Air in a robot vacuum passes from a swinging brush frame to a dust bin that lifts out. This part seals both joints. 60,000 a year.

x runs rearward from the frame's pivot; z is from the floor, with the pivot at z = 24.

- Frame's face: radius 70.8 about the pivot, upright below it; y = ±37.5, z = 7 to 56.5. Its window is 56 mm wide, z = 22 to 41. It swings 6.5 degrees up and 3 down.
- Bin's front face at x = 77.4 to 77.5, sliding upward. Port 54 mm wide, z = 23 to 40.
- Fixed wall between them, rear face at x = 76.1 to 76.4, with a notch 69 mm wide, open above, from z = 17.5. A tab on the robot's top, which is fitted later, fills the notch down to z = 47.
- 6,000 Pa below the room's pressure inside.
- Drag on the frame under 70 N mm, or it won't sink back by its weight.
- Dust, grit and hair.

Both neighbours slide, so both seals must be soft lips. I mould one funnel in EPDM of 40 Shore A, with walls 0.9 mm thick, so that it bends with little force. Only the top wall has 2 mm.

A flat web, 1 mm thick and 76 mm wide, overlaps the notch by 3.5 mm on each side and by 1.2 mm below, and is bonded there to the wall's rear face. Its upper edge lies loose behind the tab. The narrow end stands at x = 77.85 and so presses 0.3 to 0.5 mm against the bin, yet lets it slide up.

Toward the frame, the sides and top flare by 35 degrees. Suction then pulls the lip onto the curved face. The lip is cut to that curve, 0.3 mm short of its radius, which sets its press. The bottom differs: it runs level, so dust doesn't collect, then turns down by 55 degrees. There it lies flat enough to slide both ways without tucking under.

The top wall needs this because it stands free for 14 mm between web and lip. The web is thin and loose there, so it holds the wall only as a hinge would. Resting on the frame's face, with a modulus of 1.7 MPa, a 0.9 mm wall would fold in at 6,000 Pa: the sum gives a bow of 22 mm. At 2 mm thick it bows by 2 mm. The added thickness lies inside and still clears the port.

The web above the funnel needs help too. It is a strip of rubber 6 mm high that spans 57 mm and takes about half the top wall's load, 2 N. Even with the 2 mm wall it would sag by about 3 mm, but the funnel's end lies only 0.7 mm above the port, so air would leak in. A stainless steel strip, 0.3 x 4 x 74 mm, is therefore moulded into the web's front face there, with its ends over the wall beside the notch. It sags by less than 0.1 mm, and leans forward on the tab. The model below is the rubber alone, with the strip's recess.

Without suction, I estimate the drag at about half the limit, of which the 2 mm wall, bent by 0.4 mm at the lip, takes only 0.04 N x 0.5 x 71 mm = 1.4 N mm; this must be tested. Suction adds to it. At 6,000 Pa the flared walls, about 1,000 mm² seen from the frame, are pushed forward with 6 N, and the lip passes at least half of that to the face: 3 N x 0.5 friction x 71 mm = 107 N mm. The drag is then about twice the limit, and weight alone won't bring the frame down. But when the floor shuts the brush's opening and suction rises so far, it also pulls the frame down: 6,000 Pa on 32 x 160 mm is 31 N, at 44 mm from the pivot 1,350 N mm. The funnel is pressed and cured on a cone, with splits for the groove behind the lip. The steel strip is primed and laid against the splits, and the rubber cures to it.

The part in build123d (millimetres):

```python
"""Inlet collar. A soft funnel on a web: its wide lip slides on the duct's mouth, its narrow one bears on the bin.

The duct's mouth is the frame's face. Here x = 0 lies 44 behind the frame's pivot; z is from the floor.
"""

import math
from build123d import *

COVE = 1.1
FLOOR = 15.2
FRAME_PIVOT = (-44, 24)
MOUTH_R = 70.8
BIN = (33, 91, -98, 98)
COLLAR, COLLAR_END, COLLAR_FLARE, COLLAR_NOTCH = (-27.4, 27.4, 22.6, 42), BIN[0] + 0.85, 35, 34.5
COLLAR_T, COLLAR_PRESS = 0.9, 0.3  # its wall, of 40 Shore A, and the press of its lip on the duct's mouth
COLLAR_TOP_T = 2  # the top wall, which stands free the furthest and would fold in under suction
COLLAR_STAY = (0.3, 4, 74)  # steel strip moulded into the web's front face: thickness, height, length
COLLAR_KNEE, COLLAR_LIP = 29.8, 55  # where its level floor turns down into the lower lip, and by how much


def rect(x0, x1, y0, y1, r=0):
    with BuildSketch() as s:
        with Locations(((x0 + x1) / 2, (y0 + y1) / 2)):
            RectangleRounded(abs(x1 - x0), abs(y1 - y0), r) if r else Rectangle(abs(x1 - x0), abs(y1 - y0))
    return s.sketch


def grown(box, by):
    return box[0] - by, box[1] + by, box[2] - by, box[3] + by


def discs(d, *places):
    with BuildSketch() as s:
        with Locations(*(places or [(0, 0)])):
            Circle(d / 2)
    return s.sketch


def prisms(sketches, z0, z1, draft=0.0, on=Plane.XY):
    """Extrusions that have the sketch's size at z0 and narrow toward z1 by the draft."""
    solids = []
    for face in [f for s in (sketches if isinstance(sketches, list) else [sketches]) for f in s.faces()]:
        solid = Solid.extrude(face.moved(Location((0, 0, z0))), (0, 0, z1 - z0))
        if draft:
            walls = [f for f in solid.faces() if abs(f.normal_at().Z) < 0.5]
            solid = solid.draft(walls, Plane((0, 0, z0), z_dir=(0, 0, z1 - z0)), draft)
        solids.append(solid.moved(on.location))
    return solids


def pad(sketches, z0, z1, draft=0.0, on=Plane.XY):
    add(prisms(sketches, z0, z1, draft, on))


ACROSS = Plane((0, 0, 0), x_dir=(1, 0, 0), z_dir=(0, -1, 0))  # sketch in x and z, heights along -y
ALONG = Plane.YZ  # sketch in y and z, heights along +x


def ahead_of_mouth(r):
    """All that lies ahead of a face that is curved about the frame's pivot above it, and upright below."""
    px, pz = FRAME_PIVOT
    return prisms((discs(2 * r, FRAME_PIVOT) & rect(-10, 60, pz, 70)) + rect(-10, px + r, 0, pz), -80, 80, 0, ACROSS)[0]


def collar_cone(by):
    """The collar's room, or with by = its wall its outside. Top and sides flare; the lower lip lies so flat on the mouth that it slides both ways."""
    flare, lip = math.radians(COLLAR_FLARE), math.radians(COLLAR_LIP)
    knee, sections = COLLAR_KNEE + by * math.tan(lip / 2), []
    for x in (COLLAR_END, knee, 19):
        spread = (COLLAR_END - x) * math.tan(flare) + by / math.cos(flare)
        left, right, _, top = grown(COLLAR, spread)
        top -= 0 if by else (COLLAR_TOP_T - COLLAR_T) / math.cos(flare)  # the top wall thickens inward
        low = COLLAR[2] - by - max(knee - x, 0) * math.tan(lip)
        sections.append(rect(left, right, low, top, 2 + spread).wire().moved(ALONG.offset(x).location))
    return Solid.make_loft(sections, ruled=True)


with BuildPart() as collar:
    add(collar_cone(COLLAR_T))
    add(ahead_of_mouth(MOUTH_R - COLLAR_PRESS), mode=Mode.SUBTRACT)
    rim = collar.edges().filter_by(lambda e: max((e @ 0).X, (e @ 1).X) < COLLAR_KNEE and abs((e @ 0.5).Z - FRAME_PIVOT[1]) > 0.01)
    chamfer(rim, 0.5)  # the lip ends in a flat
    pad(rect(-COLLAR_NOTCH - 3.5, COLLAR_NOTCH + 3.5, FLOOR + COVE, COLLAR[3] + 8.5, 1), BIN[0] - 0.85, BIN[0] + 0.15, 0, ALONG)
    add(collar_cone(0), mode=Mode.SUBTRACT)
    # recess that the steel strip fills, above the funnel
    (thick, high, length), front, foot = COLLAR_STAY, BIN[0] - 0.85, COLLAR[3] + 3.5
    add(prisms(rect(-length / 2, length / 2, foot, foot + high), front, front + thick, 0, ALONG), mode=Mode.SUBTRACT)

result = collar.part
```
